- Closes the top of a table-top yarn winder and steadies its revolving head.
- Datum: heights from the table; x = 0 where the crank's axis meets the head's axis, at height 33.
- Base below: lip 109.4 × 90.4 mm, ending at height 29.2. Screws of 2.9 × 9.5 mm come up through its posts at (61, ±13) and (−4, ±20), with seats at heights 28.5 and 47.5. The taller pair end in 6.1 mm cups, 1.5 mm deep, for locating.
- Head: its axis leans 8° toward −x. An ABS stem, 13.3 mm across, needs a bearing. The 38 mm neck above it starts 28.1 mm up the axis from the crossing.
- Crank: 6 mm rod at height 33, already fitted, leaving at x 71 over a 9 mm wide tab of the base.
- Gear inside: 23 mm in radius about the crank, x 8 to 15.
- Knocks of 20 N at the head's top; wool lint.
- 100,000 a year; no slides wanted.

The cover has to drop over a crank that is already in place, so its skirt has a slot open downward. It is moulded in PP with 2 mm walls and 3° of draft on the skirt. PP also makes an unlike pair with the ABS stem that turns in it.

A tower rises round the gear and narrows to 47 mm at its top. There a collar with a 13.5 mm bore, 5.5 mm long, guides the stem with 0.2 mm of play. The bore leans 8° to the mould's draw, but it is short enough for cavity and core to form one side each, without a slide. Above it, a recess 1.5 mm deep takes the neck's foot with about 0.6 mm of gap, which makes a bent path for lint. Its sides flare 10°, more than the lean, so it draws straight up.

Four 6 mm bosses take the screws. The pair at x = −4 sit in the base's cups, which centre the collar over the spindle.

The part in CadQuery (millimetres):

```python
"""Cover."""

from math import radians, tan
import cadquery as cq

WALL = 2
DRAFT = 0.6
CRANK_Z = 33
LEAN = 8
RIM_Z, SKIRT_DRAFT, EDGE_R, BLEND_R = 27.5, 3, 2.5, 1.5
NOSE_X, TAIL_X, CORNER_R = -42.5, 71.5, 20
COVER_W, NOSE_R, TAIL_R, FLANK_R, FLANK_X = 95, 160, 200, 280, 28  # width and bow of the sides
CROWN_X, CROWN_Z, CROWN_ALONG, CROWN_ACROSS = 14, 43.3, 420, 190
TOWER_Z, TOWER_FOOT_R, TOWER_TOP_R, TOWER_H = 36, 40, 23.5, 29
RECESS_R, RECESS_H, COLLAR_BORE, COLLAR_H = 19.6, 1.5, 13.5, 7
TAB_W = 9
PORT_D = 7
SCREW_L = 9.5
PILOT_D = 2.3
BOSS_D = 6
SCREWS = [(x, y * side, z) for x, y, z in ((61, 13, 26), (-4, 20, 45)) for side in (-1, 1)]  # all four: x, y and the height where the head bears, SEAT_T below the boss
SEAT_T = 2.5
DRIVE = cq.Location((0, 0, CRANK_Z), (0, 1, 0), -LEAN)
TOWER = DRIVE * cq.Location((0, 0, TOWER_H))


def post(d, z0, z1, taper=0):
    """A round post from z0 to z1, d across at z0; it narrows by taper degrees."""
    return cq.Workplane("XY", origin=(0, 0, z0)).circle(d / 2).extrude(z1 - z0, taper=taper)


def plan(inset):
    """The housing's outline: four bowed sides with round corners."""
    outline = (
        cq.Sketch()
        .push([(NOSE_X + NOSE_R, 0)])
        .circle(NOSE_R - inset)
        .push([cq.Location((TAIL_X - TAIL_R, 0, 0), (0, 0, 1), 180)])
        .circle(TAIL_R - inset, mode="i")
    )
    for side in (-1, 1):
        outline = outline.push([(FLANK_X, side * (FLANK_R - COVER_W / 2))]).circle(FLANK_R - inset, mode="i")
    return outline.reset().vertices().fillet(CORNER_R - inset).reset()


def hood(inset):
    """The cover's crowned lid with its tower; with an inset, the room under it."""
    sections = [
        plan(inset + (z - RIM_Z) * tan(radians(SKIRT_DRAFT))).moved(cq.Location((0, 0, z)))
        for z in (RIM_Z, CROWN_Z + 1)
    ]
    crown = (
        cq.Workplane(cq.Plane(origin=(CROWN_X, 0, CROWN_Z - CROWN_ALONG), xDir=(0, 1, 0), normal=(3, 0, 1)))
        .moveTo(0, CROWN_ALONG - CROWN_ACROSS)
        .circle(CROWN_ACROSS - inset)
        .revolve(35, (0, 0, 0), (1, 0, 0))
    )
    lid = (
        cq.Workplane("XY")
        .placeSketch(*sections)
        .loft()
        .intersect(crown)
        .faces(">Z")
        .edges()
        .fillet(max(EDGE_R - inset, 1))
    )
    foot = cq.Workplane("XY", origin=(0, 0, TOWER_Z)).circle(TOWER_FOOT_R - 1.2 * inset)
    top = (
        cq.Workplane(cq.Plane(TOWER))
        .workplane(offset=-(RECESS_H + inset) if inset else 0)
        .circle(TOWER_TOP_R)
    )
    tower = cq.Solid.makeLoft([foot.val(), top.val()])
    return (
        lid.union(cq.Workplane(obj=tower))
        # the seam between the tower and the crown
        .edges(cq.selectors.BoxSelector((-30, -30, RIM_Z), (30, 30, CROWN_Z + 1)))
        .fillet(BLEND_R)
        .faces(">Z")
        .edges()
        .fillet(BLEND_R)
    )


def crank_slot():
    """The slot in the cover's skirt for the crank and the base's tab."""
    height = CRANK_Z - RIM_Z + 1
    foot = (TAB_W + 0.6) / 2
    head = foot - height / tan(radians(88))
    return (
        cq.Workplane("YZ", origin=(TAIL_X - 2 * WALL, 0, 0))
        .moveTo(0, CRANK_Z)
        .circle(PORT_D / 2)
        .extrude(TAIL_X)
        .polyline([(-foot, CRANK_Z - height), (foot, CRANK_Z - height), (head, CRANK_Z), (-head, CRANK_Z)])
        .close()
        .extrude(TAIL_X)
    )


fittings = cq.Workplane(obj=post(COLLAR_BORE + 3, -COLLAR_H, -RECESS_H, -LEAN - 2).val().moved(TOWER))
for x, y, z in SCREWS:
    fittings = fittings.union(post(BOSS_D, z + SEAT_T, z + SEAT_T + 20, -DRAFT).translate((x, y, 0)))
fittings = fittings.intersect(hood(WALL / 2))

cover = (
    hood(0)
    .cut(hood(WALL))
    .union(fittings)
    # seat of the carrier's neck, and bearing of its stem
    .cut(cq.Workplane(obj=post(2 * RECESS_R, -RECESS_H, 1, -LEAN - 2).val().moved(TOWER)))
    .cut(cq.Workplane(obj=post(COLLAR_BORE, -COLLAR_H, 0).val().moved(TOWER)))
)
for x, y, z in SCREWS:
    cover = cover.cut(post(PILOT_D, 0, SCREW_L - 0.5).translate((x, y, z + SEAT_T)))
cover = cover.cut(crank_slot())

result = cover
```
